Two identical legs cross to form each end support of a garden table. Datum: the floor on the table's centreline.

- They cross at a height of 398 mm, in one plane 50 mm thick.
- A tenon 32 mm wide and 58 mm high passes level through the crossing's centre.
- The top's underside is at 700 mm. Its inner board spans x = 4 to 188 mm; rain falls through the gap from 188 to 196 mm.
- Bars grip the head from both sides, with an M8 bolt at x = 160 mm, height 675 mm.
- The foot, on the other side, must reach at least 290 mm from the centreline but stay within 380 mm.
- Load: 750 N on a pair, which puts up to 490 N through one foot.
- Wet ground and rain; wood moves 2 % across the grain either way.
- No hand fitting. 4,000 a year.

One shape serves both legs if each gives up half its thickness at the crossing. The half-lap is 25 mm deep and 107.5 mm wide for a 105 mm leg, which swells by 2.1 mm. The mortise, 33.5 x 59.5 mm, leaves the tenon 1.5 mm of play. Each leg has a clearance hole and a pilot for the 4 mm screws that close the lap.

Treated spruce, routed from a planed board, brings lap, mortise, holes and outline out of one set-up. The leg is then turned over once, for the countersink and the rounded edges on the face opposite the lap. The leg slopes at 52 degrees but the grain at 55, which fits the curved outline into the narrowest board.

At the crossing some 62 mm of width is left. The foot reaches 328 mm out, so 490 N gives 161 N·m, or about 4.6 MPa.

The head's flat seat ends by x = 175 mm, at least 13 mm before the gap, and then falls at 35 degrees to shed the rain. The bolt hole keeps about 25 mm of wood to that sloping end.

CAD program (CadQuery, mm):

```python
"""A leg, lying with its grain along X. The origin is in the middle of the crossing, not on the floor."""

import cadquery as cq
from math import radians, sin, tan

HEIGHT = 760
PLANK_T = 60
UNDERSIDE = HEIGHT - PLANK_T
CORNER = 5  # the leg's corners at foot and head
PLANK_EASE, FRAME_EASE = 4, 3  # radii: the mortise's corners, to suit the tenon's rounded edges; the edges of the leg's faces
LEG_W, LEG_T, SLOPE = 105, 50, 52
GRAIN = 55  # the slope at which a leg comes out of the narrowest board
CROSS_Z = 398
TOE, HEEL, INSTEP = (-334, 0), (-209, 0), (-232, 164)
WAIST = (150, 520)
HEAD_OUT, HEAD_IN = (235, UNDERSIDE), (125, UNDERSIDE)  # between the battens
SEAT_X, DRAIN_SLOPE = 175, 35  # the head bears under the inner plank only; from there it falls away and sheds the rain from the gap
ANKLE_Z, KNEE_Z, HIP_Z, NECK_Z = 95, 295, 437, 590  # where the curves leave the straight edges
SHIN_R, WAIST_R, BLEND_R = 250, 300, 60
LAP_PLAY, MORTISE_PLAY = 2.5, 1.5  # the leg swells by 2.1 and the tenon by 1.2; the rest is for the router's scatter
BATTEN_H = 50
BATTEN_Z = UNDERSIDE - BATTEN_H / 2
STRETCHER_T = 32
TENON_H = 58
LAP_SCREW_D, LAP_SCREW_L, LAP_CLEAR, LAP_PILOT = 4, 45, 4.5, 2.8
LAP_PILOT_DEPTH = LAP_SCREW_L - LEG_T / 2 + 1
LAP_SCREW_X = 44  # one screw from each face, so that all four legs are alike
BOLT_X = 160
BOLT_HOLE = 9


def leg_edge(side, z):
    """The point at height z on the leg's straight upper (-1) or lower (1) edge."""
    return (z - CROSS_Z) / tan(radians(SLOPE)) + side * LEG_W / 2 / sin(radians(SLOPE)), z


def arc_middle(before, start, end):
    """The middle of the arc to end that carries on the straight edge from before to start."""
    before, start, end = cq.Vector(*before), cq.Vector(*start), cq.Vector(*end)
    return cq.Edge.makeTangentArc(start, start - before, end).positionAt(0.5).toTuple()[:2]


ankle, hip = leg_edge(1, ANKLE_Z), leg_edge(1, HIP_Z)
knee, neck = leg_edge(-1, KNEE_Z), leg_edge(-1, NECK_Z)

drain = (
    cq.Workplane("XY", origin=(SEAT_X, UNDERSIDE, 0))
    .transformed(rotate=(0, 0, -DRAIN_SLOPE))
    .rect(LEG_W, LEG_W, centered=False)
    .extrude(LEG_T, both=True)
)
half_lap = (
    cq.Workplane("XY", origin=(0, CROSS_Z, 0))
    .transformed(rotate=(0, 0, -SLOPE))
    .rect(2 * LEG_W, LEG_W + LAP_PLAY)
    .extrude(-LEG_T / 2)
)
mortise = (
    cq.Workplane("XY", origin=(0, CROSS_Z, 0))
    .box(STRETCHER_T + MORTISE_PLAY, TENON_H + MORTISE_PLAY, 2 * LEG_T)
    .edges("|Z")
    .fillet(PLANK_EASE)
)

# the leg as it stands, with its height along y
leg = (
    cq.Workplane("XY", origin=(0, 0, -LEG_T / 2))
    .moveTo(*ankle)
    .lineTo(*hip)
    .radiusArc(WAIST, WAIST_R)
    .tangentArcPoint(HEAD_OUT, relative=False)
    .lineTo(*HEAD_IN)
    .threePointArc(arc_middle(knee, neck, HEAD_IN), neck)
    .lineTo(*knee)
    .radiusArc(INSTEP, SHIN_R)
    .tangentArcPoint(TOE, relative=False)
    .lineTo(*HEEL)
    .threePointArc(arc_middle(hip, ankle, HEEL), ankle)
    .close()
    .extrude(LEG_T)
    .cut(drain)
)
leg = leg.edges("|Z").edges("<Y or >Y or >>Y[-2]").fillet(CORNER)
leg = (
    leg.edges("|Z")
    .edges(cq.NearestToPointSelector((*knee, 0)) + cq.NearestToPointSelector((*hip, 0)))
    .fillet(BLEND_R)
)
leg = leg.faces("|Z").edges().fillet(FRAME_EASE).cut(half_lap).cut(mortise)
leg = (
    leg.copyWorkplane(cq.Workplane("XY", origin=(0, 0, LEG_T / 2)))
    .moveTo(LAP_SCREW_X, CROSS_Z)
    .cskHole(LAP_CLEAR, 2 * LAP_SCREW_D, 90)
    .moveTo(BOLT_X, BATTEN_Z)
    .hole(BOLT_HOLE)
)
# the pilot hole rises from the floor of the half-lap
leg = leg.cut(
    cq.Workplane("XY")
    .moveTo(-LAP_SCREW_X, CROSS_Z)
    .circle(LAP_PILOT / 2)
    .extrude(LAP_PILOT_DEPTH)
)

# laid along the grain of its board
result = leg.translate((0, -CROSS_Z, 0)).rotate((0, 0, 0), (0, 0, 1), -GRAIN)
```
